- Lockable front of a wall-mounted fire alarm panel, indoors, IP30. It must open at least 120°.
- Datum: centre of the front face; x right, y up, z to the rear.
- Box behind it: 351.4 × 293.4 mm outside, front edge at z 10.8.
- Hinge axis: x −178.8, z 32. Two flags, 1.2 mm thick and 30 mm long, are welded inside the left edge, with their outer face at x −177.8 and their front end at z 15.
- Control plate: 284 × 134 mm, centred at (−13, 26), against the door's back. Its controls, lamps and label fill x −134 to 97, y −13 to 67 and must be in view and within reach.
- The plate hangs on M4 studs at x −138, −13, 112 and y −34, 86; none may show.
- Lock at (143, 0): 19 mm body, flats 16 mm apart left and right, 22 mm head.
- Tug: 50 N at the middle of the free edge.
- Yearly need: 4,000.

Steel sheet, DC01 at 1.2 mm, is laser-cut flat, folded, welded at the corners and powder coated. This needs no press tools.

The rim sets the outside size. At 358 × 300 mm it clears the box by 2.1 mm all round, under the 2.5 mm that IP30 allows but enough for a hinge flag. It is 28 mm deep, so it overlaps the box by 17 mm and still ends 4 mm ahead of the hinge axis. When the door opens, the rim's edge therefore swings away from the box.

The window is 269 × 105 mm with 6 mm corners. It shows all the controls, and the plate laps behind it by 7.5 mm at the sides and 14.5 mm above and below, which hides the studs. The lock's hole has flats, 16.4 mm apart, so that the body can't turn with the key. Top and bottom edges have 11 mm bevels at 45°.

The part in FreeCAD (millimetres):

```python
"""Door. Its face is z = 0 and +z points to the user, so the brief's depths are negative z here; the bevels reach over
the ends of the side flanges."""

import FreeCAD as App
import Part
from FreeCAD import Vector
from math import cos, radians, tan

T, BEND_R = 1.2, 1.5
OUT_R = BEND_R + T
SEAM = 0.2  # between flanges at a corner
WIDTH, HEIGHT, BEVEL = 358, 300, 11
DOOR_D, BEVEL_ANGLE = 28, 45
RELIEF = 0.3  # corner slits and seams are drawn open; they are welded and dressed, and brace the side flanges
BEVEL_D = BEVEL * tan(radians(BEVEL_ANGLE))
SETBACK = OUT_R * tan(radians(BEVEL_ANGLE / 2))
FACE_X, FACE_Y = WIDTH / 2 - OUT_R, HEIGHT / 2 - BEVEL - SETBACK  # where the bends begin
WINDOW, WINDOW_R, WINDOW_AT = (269, 105), 6, (-13, 26)
LOCK_AT = (143, 0)
MID = HEIGHT / 2
LOCK_BODY = (19, 16)
LOCK_PLAY = 0.4
X, Y, Z = Vector(1, 0, 0), Vector(0, 1, 0), Vector(0, 0, 1)


def prism(normal, corners, reach):
    """Polygon extruded by reach to both sides of the plane."""
    across = Y if normal == X else X
    points = [across * u + Z * v - normal * reach for u, v in corners]
    return Part.Face(Part.makePolygon(points + points[:1])).extrude(normal * (2 * reach))


def folded(along, corners, reach):
    """Channel of folded sheet, open below and at its ends, from the corners of its outside."""
    block = prism(along, corners, reach)
    above = 0.1 - DOOR_D
    bends = [
        e
        for e in block.Edges
        if abs(e.tangentAt(e.FirstParameter).dot(along)) > 0.99 and e.CenterOfMass.z > above
    ]
    block = block.makeFillet(OUT_R, bends).Solids[0]
    openings = [
        f
        for f in block.Faces
        if f.CenterOfMass.z < above or abs(f.CenterOfMass.dot(along)) > reach - 0.1
    ]
    return block.makeThickness(openings, -T, 1e-4)


def double_d(body, play=0.0):
    """A lock's threaded body with its two flats, or the hole for it."""
    width, length = body[1] + play, 2 * body[0]
    flats = Part.makeBox(width, length, T, Vector(-width / 2, -length / 2, -T))
    return Part.makeCylinder((body[0] + play) / 2, T, Vector(0, 0, -T)).common(flats)


def side_flange():
    """Half the outline of a side flange of the door, as height and depth; it follows the bevel's inside."""
    root, step, top = FACE_Y - RELIEF, OUT_R + SEAM, MID - T - SEAM
    under = MID - BEVEL - (T + SEAM) / cos(radians(90 - BEVEL_ANGLE))
    slope = BEVEL_D / BEVEL
    return [(root, step), (under + step / slope, step), (top, (top - under) * slope), (top, DOOR_D)]


def both(half):
    return [(-u, v) for u, v in reversed(half)] + half


brow = [(MID - BEVEL, 0), (MID, -BEVEL_D), (MID, -DOOR_D)]
short = SETBACK * cos(radians(BEVEL_ANGLE))
side = [(FACE_Y - RELIEF, 0)] + [(y, -depth) for y, depth in side_flange()]

sides = folded(Y, both([(WIDTH / 2, 0), (WIDTH / 2, -DOOR_D)]), MID).common(
    prism(X, both(side), WIDTH)
)

# the bevels end square to the sheet, where the bends to the flanges begin
reach = MID + BEVEL_D - 2 * short
bevels = prism(X, [(-reach - T, T), (reach + T, T), (0, -reach)], WIDTH)

# the flanges stop short of the side flanges
flanges = Part.makeBox(
    WIDTH - 2 * T, HEIGHT + 2 * T, DOOR_D + T, Vector(T - WIDTH / 2, -MID - T, -DOOR_D - T)
)

door = folded(X, both(brow), WIDTH / 2).common(flanges.fuse(bevels))
for x in (-FACE_X - OUT_R, FACE_X):
    door = door.cut(Part.makeBox(OUT_R, 2 * FACE_Y, 2 * OUT_R, Vector(x, -FACE_Y, -OUT_R)))
door = door.fuse(sides).removeSplitter()

left, bottom = WINDOW_AT[0] - WINDOW[0] / 2, WINDOW_AT[1] - WINDOW[1] / 2
window = Part.makeBox(WINDOW[0], WINDOW[1], T, Vector(left, bottom, -T))
window = window.makeFillet(WINDOW_R, [e for e in window.Edges if e.BoundBox.ZLength > T / 2])
door = door.cut(window)
window_rim = App.BoundBox(
    left - 1, bottom - 1, -0.1, left + WINDOW[0] + 1, bottom + WINDOW[1] + 1, 0.1
)
door = door.makeFillet(0.5, [e for e in door.Edges if window_rim.isInside(e.CenterOfMass)])

door = door.cut(double_d(LOCK_BODY, LOCK_PLAY).translated(Vector(*LOCK_AT, 0)))

result = door
Part.show(result)
```
